Design the outboard half of a small wheel gearbox, 80,000 a year, from a tool without side parts. Datum: output axis on the parting plane, x toward the nose, z outward.

The base brings:
- dowels 1.6 × 2 mm at (8.2, ±8.2)
- a nose lug 5 mm wide, standing 1.4 mm over the parting
- pilot holes for 1.7 × 14 tapping screws at (−23.1, ±5.7)
- a 2 mm pin at x = −11.25 that ends at z = 9.6, or up to 10.1

Inside run the idler (radius 9.5, to z = 0.6) and the output gear (radius 8.45, to z = 7.6). The output shaft's collar and the second gear on the pin both end at z = 7.8 and need end stops. The shaft, 5.4 mm at z = 10.5, presses with up to 37 N.

The outer face is flat at z = 9.4, with M3 screws at (−20.5, ±8.75). Other chassis expect a peg 4 × 2 mm at x = −11.25. The half also holds a motor 20.1 mm round, 15.1 over flats, from x = −25.8 back, with a front boss 6.1 × 1.6 mm that stands forward of that, and a strap 1 mm thick with a 6.2 mm window pulling at x = −31.7.

The pin needs more depth than the wall has, and the peg has to stand on the same axis. So the pin's socket runs up inside the peg, to z = 10.3, which leaves 0.2 mm over the longest pin.

The half is moulded in ABS, with 1.3 mm case walls and 0.6° of draft. Two low bosses end at z = 7.9 and give the shaft's collar and the second gear 0.1 mm of end play. A ring 0.3 mm high outside lengthens the shaft's bearing to 1.5 mm beyond its lead-in: 37 / (5.4 × 1.5) = 4.6 MPa at worst.

Dowel holes are 1.7 mm and the lug's notch is 0.2 mm wider than the lug. The case screws pass 1.9 mm holes, and their heads sink into seats 1.6 mm deep, so the flat face stays free. Long holes are cored from both sides.

Behind the gears, a half sleeve holds the can. The strap's hook has a window under its lip, so no slide is needed.

CAD program (CadQuery, mm):

```python
"""Gearbox cover."""

import math
import cadquery as cq

FINE_DRAFT = 0.6  # degrees
CASE_L, CASE_H, CASE_T = 37, 22.5, 18.8
CASE_WALL = 1.3
NOSE, NOSE_R, CASE_EDGE_R = 11.2, 5, 0.5
ROOM_CORNER_R, FLOOR_R = 0.6, 0.4
REAR = NOSE - CASE_L
FLOOR = CASE_T / 2 - CASE_WALL
SLEEVE_L, SLEEVE_D, SLEEVE_T = 11.2, 22.4, 17.4
SLEEVE_PLAY = 0.2
MOUNT_X, MOUNT_PITCH, MOUNT_HOLE = -20.5, 17.5, 3.15
PINS_MEET = CASE_T / 4  # the corner holes are cored from both sides
CASE_SCREW_AT = (-23.1, 5.7)
CASE_SCREW_SEAT = (3.4, 1.6)
CASE_SCREW_HOLE = 1.9
MOUNT_BOSS_D, CASE_SCREW_BOSS_D = 5.2, 5
CORING_AT, CORING_D, CORING_DEPTH = (-24, 9.3), 1.6, 4.5
DOWEL_AT, DOWEL_D, DOWEL_L, DOWEL_BOSS_D, DOWEL_PLAY = (8.2, 8.2), 1.6, 2, 3.6, 0.1
LUG_W = 5
LUG_T = 2.8
PEG_D, PEG_H = 4, 2
PEG_DIMPLE = (1.5, 0.3)
SHAFT_RING_D, SHAFT_RING_H = 7.6, 0.3
HOOK_X, HOOK_W, HOOK_H, HOOK_LIP, HOOK_BACK, HOOK_RAMP = -31.7, 5, 2, 0.8, 0.8, 2.6
HOOK_WINDOW = (1.8, 5.6)
BOSS_FOOT_D = 8.6
PIN_D, PIN_L, PIN_BOSS_D, PIN_FOOT = 2, 18, 4.6, 8.4  # ISO 2338
PIN_HEADROOM = 0.7  # in the cover's socket: an ISO 2338 pin of this length may be 0.5 longer
CLEARANCE, END_PLAY, LEAD_IN = 0.2, 0.1, 0.3
PIN_PLAY, JOURNAL_PLAY = 0.1, 0.15  # running fits on the steel pin and on the output shaft
MODULE = 0.5
CROWN_PINION, IDLER_WHEEL = (9, 0.2), (36, -0.2)
PIN_X = -MODULE * (CROWN_PINION[0] + IDLER_WHEEL[0]) / 2
CROWN_Z = (-4.1, -2.75, -1.65, 2.9)  # web, roots, tips, end of its pinion
IDLER_Z = (-1.2, 0.6, 4.9)  # wheel, pinion, its end
SECOND_Z = (CROWN_Z[-1] + END_PLAY, 4.6, 7.8)  # wheel, pinion, its end
OUTPUT_Z = (IDLER_Z[-1] + END_PLAY, 7.6, SECOND_Z[-1])  # wheel, collar, its end
SHAFT_D = 5.4
SHAFT_L = 36.8
SHAFT_FLAT_L = 7.9
CAN_D = 20.1
CAN_AF = 15.1
CAN_BOSS_D = 6.1
CAN_BOSS_L = 1.6
STRAP_T = 1
WHEEL_SEAT = SHAFT_L / 2 - SHAFT_FLAT_L


def slope(degrees):
    return math.tan(math.radians(degrees))


def both_ends(points):
    return sorted({(x, end * y) for x, y in points for end in (1, -1)})


def placed(points, *solids):
    """Copies of the solids at each of these points."""
    return cq.Workplane().newObject([solid.moved(cq.Location((x, y, 0))) for x, y in points for solid in solids])


def flatted(diameter, across_flats):
    """A circle with two flats, which face +y and -y."""
    return cq.Sketch().circle(diameter / 2).rect(diameter + 1, across_flats, mode="i")


def core_pin(diameter, tip, root):
    """The room of a drafted pin along z, which has this diameter at its tip."""
    length = abs(root - tip)
    return cq.Solid.makeCone(diameter / 2, diameter / 2 + length * slope(FINE_DRAFT), length, cq.Vector(0, 0, tip), cq.Vector(0, 0, root - tip))


def lead_in(diameter, z, way):
    """The chamfer at the mouth of a bore that opens at z, toward +z (way 1) or -z (way -1)."""
    return cq.Solid.makeCone(diameter / 2 + LEAD_IN, diameter / 2 - LEAD_IN, 2 * LEAD_IN, cq.Vector(0, 0, z), cq.Vector(0, 0, -way))


def shaft_bore_d(z):
    """The diameter of the output shaft's running bore at height -z; like the shaft, it widens toward the gear by the draft."""
    return SHAFT_D + JOURNAL_PLAY + 2 * (WHEEL_SEAT + z) * slope(FINE_DRAFT)


def leaning_end(x, lean):
    """All that lies behind a face which starts at x on the parting and leans forward by that angle."""
    return (
        cq.Workplane("XZ")
        .polyline([(x, 0), (x + CASE_T * slope(lean), CASE_T), (x - CASE_L, CASE_T), (x - CASE_L, 0)])
        .close()
        .extrude(CASE_H, both=True)
    )


def gear_room():
    plan = cq.Sketch().push([(NOSE - CASE_L / 2, 0)]).rect(CASE_L - 2 * CASE_WALL, CASE_H - 2 * CASE_WALL)
    for at, boss in ((DOWEL_AT, DOWEL_BOSS_D), ((MOUNT_X, MOUNT_PITCH / 2), MOUNT_BOSS_D), (CASE_SCREW_AT, CASE_SCREW_BOSS_D)):
        plan = plan.push(both_ends([at])).circle(boss / 2, mode="s")
    plan = (
        plan.push(both_ends([(NOSE, CASE_H / 2)]))  # the corners behind the bosses are solid
        .rect(NOSE_R + CASE_WALL, NOSE_R + CASE_WALL, mode="s")
        .push(both_ends([(REAR, MOUNT_PITCH / 2)]))
        .rect(2 * (MOUNT_X - REAR), NOSE_R, mode="s")
        .reset()
        .clean()
        .vertices()
        .fillet(ROOM_CORNER_R)
    )
    return cq.Workplane().placeSketch(plan).extrude(FLOOR, taper=FINE_DRAFT).faces(">Z").edges().fillet(FLOOR_R)


def motor_cradle(front):
    """The room for the can, from x = front out through the sleeve's mouth."""
    section = flatted(CAN_D + SLEEVE_PLAY, CAN_AF + SLEEVE_PLAY)
    return cq.Workplane("YZ", origin=(front, 0, 0)).placeSketch(section).extrude(-2 * SLEEVE_L)


def gearbox_half():
    """What base and cover share: gear room, motor sleeve, strap hook and mounting holes. The open side is on z = 0."""
    room, flat = gear_room(), SLEEVE_T / 2
    cradle = motor_cradle(REAR + CASE_WALL).intersect(leaning_end(REAR + CAN_AF / 2 * slope(FINE_DRAFT), -FINE_DRAFT))
    sleeve_end = leaning_end(REAR - SLEEVE_L, FINE_DRAFT)
    plan = (
        cq.Sketch()
        .push([(NOSE - CASE_L / 2, 0)])
        .rect(CASE_L, CASE_H)
        .reset()
        .vertices(">X")
        .fillet(NOSE_R)
    )
    half = (
        cq.Workplane()
        .placeSketch(plan)
        .extrude(CASE_T / 2, taper=FINE_DRAFT)
        .faces(">Z")
        .edges("not <X")
        .fillet(CASE_EDGE_R)
    )

    # motor sleeve
    section = flatted(SLEEVE_D, SLEEVE_T).push([(0, CASE_T / 2)]).rect(CASE_H, CASE_T, mode="i")
    sleeve = cq.Workplane("YZ", origin=(REAR + CASE_WALL / 2, 0, 0)).placeSketch(section).extrude(-SLEEVE_L - CASE_WALL)
    half = half.union(sleeve)
    for hollow in (sleeve_end, cradle, room):
        half = half.cut(hollow)
    # centres the motor's front boss
    can_boss = cq.Workplane("YZ", origin=(REAR, 0, 0)).circle((CAN_BOSS_D + END_PLAY) / 2).extrude(CAN_BOSS_L + CLEARANCE, both=True)
    half = half.cut(can_boss)

    # strap hook, with a ramp behind it
    under, top = flat + STRAP_T + END_PLAY, flat + HOOK_H
    hook = (
        cq.Workplane("XZ")
        .polyline([(HOOK_X - HOOK_RAMP, flat), (HOOK_X, flat), (HOOK_X, under), (HOOK_X + HOOK_LIP, under), (HOOK_X + HOOK_LIP, top), (HOOK_X - HOOK_BACK, top)])
        .close()
        .extrude(HOOK_W / 2, both=True)
    )
    # the core reaches the hook's lip through this window
    window = cq.Workplane(origin=(HOOK_X + HOOK_WINDOW[0] / 2, 0, flat - CASE_WALL)).box(*HOOK_WINDOW, CASE_WALL, centered=(True, True, False))
    half = half.union(hook).cut(window)

    mount_pins = [core_pin(MOUNT_HOLE, PINS_MEET, root) for root in (0, CASE_T / 2)]
    shaft_ring = cq.Workplane(origin=(0, 0, CASE_T / 2)).circle(SHAFT_RING_D / 2).extrude(SHAFT_RING_H)
    return half.cut(placed(both_ends([(MOUNT_X, MOUNT_PITCH / 2)]), *mount_pins)).union(shaft_ring)


half = gearbox_half()
thrust = OUTPUT_Z[-1] + END_PLAY

# locating peg, which holds the gear pin's socket
peg = cq.Workplane(origin=(PIN_X, 0, CASE_T / 2)).circle(PEG_D / 2).extrude(PEG_H)
cover = half.union(peg).faces(">Z").edges().fillet(CASE_EDGE_R)
dimple = cq.Solid.makeCone(PEG_DIMPLE[0] / 2 - PEG_DIMPLE[1], PEG_DIMPLE[0] / 2, PEG_DIMPLE[1], cq.Vector(0, 0, CASE_T / 2 + PEG_H - PEG_DIMPLE[1]))
cover = cover.cut(placed([(PIN_X, 0)], dimple))

shaft_boss = cq.Workplane(origin=(0, 0, thrust)).circle(BOSS_FOOT_D / 2).extrude(FLOOR - thrust)
cover = (
    cover.union(shaft_boss)
    .cut(placed([(0, 0)], core_pin(SHAFT_D + JOURNAL_PLAY, WHEEL_SEAT, thrust)))
    .cut(placed([(0, 0)], lead_in(shaft_bore_d(-thrust), thrust, -1)))
)

pin_foot = cq.Workplane(origin=(PIN_X, 0, thrust))
cover = (
    cover.union(pin_foot.circle(PIN_BOSS_D / 2).extrude(FLOOR - thrust))
    .cut(pin_foot.circle((PIN_D + PIN_PLAY) / 2).extrude(PIN_L - PIN_FOOT - thrust + PIN_HEADROOM))
    .cut(placed([(PIN_X, 0)], lead_in(PIN_D + PIN_PLAY, thrust, -1)))
)

# notch for the lug
cover = cover.cut(cq.Workplane(origin=(NOSE, 0, 0)).box(4 * CASE_WALL, LUG_W + CLEARANCE, LUG_T + CLEARANCE))

dowels = both_ends([DOWEL_AT])
cover = (
    cover.cut(cq.Workplane().pushPoints(dowels).circle((DOWEL_D + DOWEL_PLAY) / 2).extrude(2 * DOWEL_L))
    .cut(placed(dowels, lead_in(DOWEL_D + DOWEL_PLAY, 0, -1)))
)

# cored from inside, so that the screws' side stays plain
cover = cover.cut(placed(both_ends([CORING_AT]), core_pin(CORING_D, CORING_DEPTH, 0)))

case_screws = both_ends([CASE_SCREW_AT])
cover = (
    cover.cut(placed(case_screws, *[core_pin(CASE_SCREW_HOLE, PINS_MEET, root) for root in (0, CASE_T / 2)]))
    .cut(placed(case_screws, core_pin(CASE_SCREW_SEAT[0], CASE_T / 2 - CASE_SCREW_SEAT[1], CASE_T / 2)))
)

result = cover
```
